Where a robot's wrist swings, two flexible leads, each 4 mm thick, lie coiled outside the joint and then dive through its hollow steel journal. As the wrist turns 135° either way they sweep round the mouth, millions of times. Line the journal so that they never touch steel.

Depths from the journal's outer face, on the wrist axis:
- Recess 44.5 across, 12 deep.
- Bore 19, from there to the inner end at 31.
- The coil starts 3 mm outside the face and needs all that space.

The journal doesn't turn. Nothing presses on the liner but the leads, yet it must not creep out or spin. It can't be greased. 100 a year.

Acetal is slippery when dry and kind to cable jackets, and at a hundred a year it is simply turned from bar.

The shape is a funnel. The head is 44 mm across and fills the recess, flush with the face, so it takes nothing from the coil's 3 mm. Inside it a cone opens from 16 to 40 mm over the 12 mm depth. That is 45°, so the leads turn in over a slope and not over a square rim.

The stem lines the bore down to the inner end at 31 mm, where steel would otherwise have an edge. Its 16 mm hole leaves the two leads, 8 mm side by side, free to roll over each other. The wall is then about 1.6 mm.

I make the stem 19.15 mm, tight by 0.15 mm, so it presses in and holds itself. Its last millimetre tapers to start it.

The leads rub on three edges: the cone's at 40 and 16 mm, and the hole's at the inner end. Left sharp, these would chafe the jackets. I round the first two by 2 mm and the last, where the wall is only 1 mm, by 0.5 mm.

The part in build123d (millimetres):

```python
"""Lead guide. The two leads sweep round in it as the wrist turns, and never touch steel.

z runs inward on the wrist axis: the journal's outer face lies at z = -4 and its inner end at z = 27
"""

import math
from types import SimpleNamespace as Sizes
from build123d import *

FORE_HALF_W = 52
TRUNNION_T = 4
TRUNNION_BORE = 19
LEAD_GUIDE = Sizes(head=44, floor=8, mouth=40, bore=16, tight=0.15, cone_round=2, end_round=0.5)  # the funnel that lines the trunnion, rounded where the leads rub
WRIST_HALF_W = 37
WRIST_BEARING = (25, 47, 12)
WAYS = {"+x": Vector(1, 0, 0), "-x": Vector(-1, 0, 0), "+y": Vector(0, 1, 0), "-y": Vector(0, -1, 0), "+z": Vector(0, 0, 1), "-z": Vector(0, 0, -1)}
ORIGIN = (0, 0, 0)


def sin(degrees):
    return math.sin(math.radians(degrees))


def tan(degrees):
    return math.tan(math.radians(degrees))


def facing(point, way):
    """The plane through a point that looks the given way."""
    return Plane(point, (0, 1, 0) if way[1] == "x" else (1, 0, 0), WAYS[way])


def outline(corners):
    """A face through corners (u, v), or (u, v, radius) where they are rounded."""
    points, bends = [Vector(c[0], c[1]) for c in corners], []
    for k, (corner, point) in enumerate(zip(corners, points)):
        back, on = (points[k - 1] - point).normalized(), (points[(k + 1) % len(points)] - point).normalized()
        radius, half = corner[2] if len(corner) > 2 else 0, back.get_angle(on) / 2
        reach, rise = radius / tan(half), radius / sin(half) - radius
        bends.append([point + back * reach, point + (back + on).normalized() * rise, point + on * reach] if radius else [point])
    return joined(bends)


def joined(bends):
    """A face from corners (one point) and arcs (three points), with straight lines between them."""
    edges = []
    for bend, after in zip(bends, bends[1:] + bends[:1]):
        if len(bend) == 3:
            edges.append(Edge.make_three_point_arc(*bend))
        if (Vector(after[0]) - Vector(bend[-1])).length > 1e-6:
            edges.append(Edge.make_line(bend[-1], after[0]))
    return Face(Wire(edges))


def turned(profile, point=ORIGIN, way="+z", mode=Mode.ADD):
    """Revolves a profile of (diameter, height) or (diameter, height, radius) about an axis through a point."""
    plane = facing(point, way)
    section = Plane(plane.origin, plane.x_dir, -plane.y_dir) * outline([(c[0] / 2, *c[1:]) for c in profile])
    revolve(section, Axis(plane.origin, plane.z_dir), mode=mode)


CHEEK_T = FORE_HALF_W - WRIST_HALF_W
TRUNNION_H = CHEEK_T + WRIST_BEARING[2]
GUIDE_STEM = TRUNNION_BORE + LEAD_GUIDE.tight
FUNNEL = [(LEAD_GUIDE.mouth, -TRUNNION_T, LEAD_GUIDE.cone_round), (LEAD_GUIDE.head, -TRUNNION_T), (LEAD_GUIDE.head, LEAD_GUIDE.floor), (GUIDE_STEM, LEAD_GUIDE.floor), (GUIDE_STEM, TRUNNION_H - 1), (TRUNNION_BORE - 1, TRUNNION_H),
          (LEAD_GUIDE.bore, TRUNNION_H, LEAD_GUIDE.end_round), (LEAD_GUIDE.bore, LEAD_GUIDE.floor, LEAD_GUIDE.cone_round)]

with BuildPart() as part:
    turned(FUNNEL)

result = part.part
```
